- Job: closes the back of a circuit board that sits in a window of a robot's connector panel, and keeps dust and water mist off it (IP65).
- Panel: flat inner face, window 180 × 130 mm. Measured from the window's centre, M5 threads lie at ±106 mm along the long side and ±50 mm along the short side.
- Board: 150 × 100 mm, centred, its inner face about 6 mm behind the panel. It comes in through the window from outside. Its plugs and cable bends need 100 mm behind it.
- Cables: seven leave together, straight back on the window's centre line, through a rubber grommet for a 28 mm hole.
- Loads: cable pull and the robot's vibration only.
- 1,500 a year.

The box has to be deep, tight and free of seams, so it is one aluminium casting from a permanent mould. A folded sheet box would have corners to seal.

Inside it starts at nearly the window's full 180 × 130 mm, so the board and its plugs pass freely. The roof's inner face lies 114 mm from the panel, which leaves about 108 mm behind the board. All sides lean 3° so that the casting leaves the mould. The room is still about 168 × 118 mm at the roof.

Walls are 6 mm thick. A 226 × 156 mm flange carries four 5.5 mm screw holes outside the walls, so no screw opens into the room. Only the joint face is milled, which gives sealing compound a flat seat. The 28 mm grommet hole goes through the middle of the roof.

The model, in build123d:

```python
"""Board box."""

import functools
import math
from collections import namedtuple
from build123d import *

Seat = namedtuple("Seat", "name plane d depth cored above lead island points", defaults=(0, 4, 0, 0, ((0, 0),)))
Flat = namedtuple("Flat", "name plane width height above walled", defaults=(4, False))
Pocket = namedtuple("Pocket", "name plane width height depth above", defaults=(0,))
Holes = namedtuple("Holes", "name plane points kind d depth above pitch", defaults=(0, 0))  # kind: drill, tap, ream or flat
Bearing = namedtuple("Bearing", "bore d width")


def facing(way, x=0, y=0, z=0):
    """The plane through x, y, z that looks along an axis. Its own x is the piece's X, or Y where it looks along X."""
    normal = [{"+": 1, "-": -1}[way[0]] * (axis == way[1]) for axis in "XYZ"]
    return Plane((x, y, z), x_dir=(0, 1, 0) if way[1] == "X" else (1, 0, 0), z_dir=normal)


def grid(xs, ys):
    return [(x, y) for x in xs for y in ys]


def both(half):
    return -half, half


STOCK = 3
POCKET_RADIUS = 10
PITCH = {3: 0.5, 4: 0.7, 5: 0.8, 6: 1, 8: 1.25, 10: 1.5, 12: 1.75, 16: 2, 20: 2.5, 24: 3}
CLEAR = {3: 3.4, 4: 4.5, 5: 5.5, 6: 6.6, 8: 9, 10: 11, 12: 13.5, 16: 17.5, 20: 22, 24: 26}
WINDOW_SIZE = (180, 130)
BOARD_BOX_DEPTH, BOARD_BOX_WALL, BOARD_BOX_FLANGE, BOARD_BOX_BOLTS = 120, 6, (226, 156), grid(both(106), both(50))
BOX_GROMMET = Bearing(17, 28, BOARD_BOX_WALL)
BOARD_BOX_CUTS = [
    Flat("joint face", facing("-Z"), BOARD_BOX_FLANGE[0] + 10, BOARD_BOX_FLANGE[1] + 10),
    Holes("screws", facing("-Z"), BOARD_BOX_BOLTS, "drill", CLEAR[5], BOARD_BOX_WALL + 1),
    Seat("grommet hole", facing("+Z", z=BOARD_BOX_DEPTH), BOX_GROMMET.d, BOARD_BOX_WALL + 1, 0, 0),
]
CUT = Mode.SUBTRACT


def outline(plane, corners):
    """A sketch through corners (x, y) or (x, y, radius)."""
    with BuildSketch(plane) as sketch:
        with BuildLine():
            Polyline([c[:2] for c in corners], close=True)
        make_face()
        for x, y, radius in (c for c in corners if len(c) == 3):
            fillet(sketch.vertices().sort_by_distance((x, y, 0))[0], radius)
    return sketch.sketch


def oblong(plane, width, height, radius=0, at=(0, 0)):
    with BuildSketch(plane) as sketch:
        with Locations(at):
            RectangleRounded(width, height, radius) if radius else Rectangle(width, height)
    return sketch.sketch


def drill_point(d):
    return d / 2 / math.tan(math.radians(70))


def pilot_of(holes):
    """Diameter and depth of the drill that goes before a tap or reamer."""
    pitch = holes.pitch or PITCH.get(holes.d)
    if holes.kind == "tap":
        return round(holes.d - pitch + 0.01, 1), holes.depth + 2 * pitch
    return (holes.d - 0.3, holes.depth + 1) if holes.kind == "ream" else (holes.d, holes.depth)


def cut_profile(cut):
    """The half section of what a seat or hole takes away."""
    r = cut.d / 2
    if isinstance(cut, Seat):
        inner = cut.island / 2
        mouth = [(r, -cut.lead), (r + cut.lead, 0)] if cut.lead else [(r, cut.above)]
        return [(inner, -cut.depth), (r, -cut.depth), *mouth, (inner, mouth[-1][1])]
    d, depth = pilot_of(cut)
    under = [(d / 2, -cut.depth), (d / 2, -depth)] if d < cut.d else []
    return [(0, cut.above), (r, cut.above), (r, -cut.depth), *under, (0, -depth - (0 if cut.kind == "flat" else drill_point(d)))]


def removed_by(cut):
    """The solids that a face, pocket, seat or set of holes takes away."""
    if isinstance(cut, (Flat, Pocket)):
        depth, radius = (cut.depth, POCKET_RADIUS) if isinstance(cut, Pocket) else (0, 25 if cut.walled else 0)
        return [Solid.extrude(oblong(cut.plane.offset(-depth), cut.width, cut.height, radius).face(), cut.plane.z_dir * (depth + cut.above))]
    tool = Solid.revolve(outline(Plane.XZ, cut_profile(cut)).face(), 360, Axis.Z)
    return [cut.plane.location * Pos(x, y) * tool for x, y in cut.points]


def machine(cuts):
    """Takes faces, seats and holes from the part being built."""
    if cuts:
        add([tool for cut in cuts for tool in removed_by(cut)], mode=CUT)


@functools.cache
def board_box_casting():
    (width, height), wall = WINDOW_SIZE, BOARD_BOX_WALL
    with BuildPart() as box:
        extrude(oblong(Plane.XY, width + 2 * wall, height + 2 * wall, 22), BOARD_BOX_DEPTH, taper=3)
        fillet(box.edges().group_by(Axis.Z)[-1], 10)
        extrude(oblong(Plane.XY.offset(-STOCK), *BOARD_BOX_FLANGE, 16), wall + STOCK, taper=3)
        room = extrude(oblong(Plane.XY.offset(-STOCK), width, height, 16), BOARD_BOX_DEPTH + STOCK - wall, taper=3, mode=Mode.PRIVATE)
        add(room.fillet(4, room.edges().group_by(Axis.Z)[-1]), mode=CUT)
    return box.part


with BuildPart() as box:
    add(board_box_casting())
    machine(BOARD_BOX_CUTS)

result = box.part
```
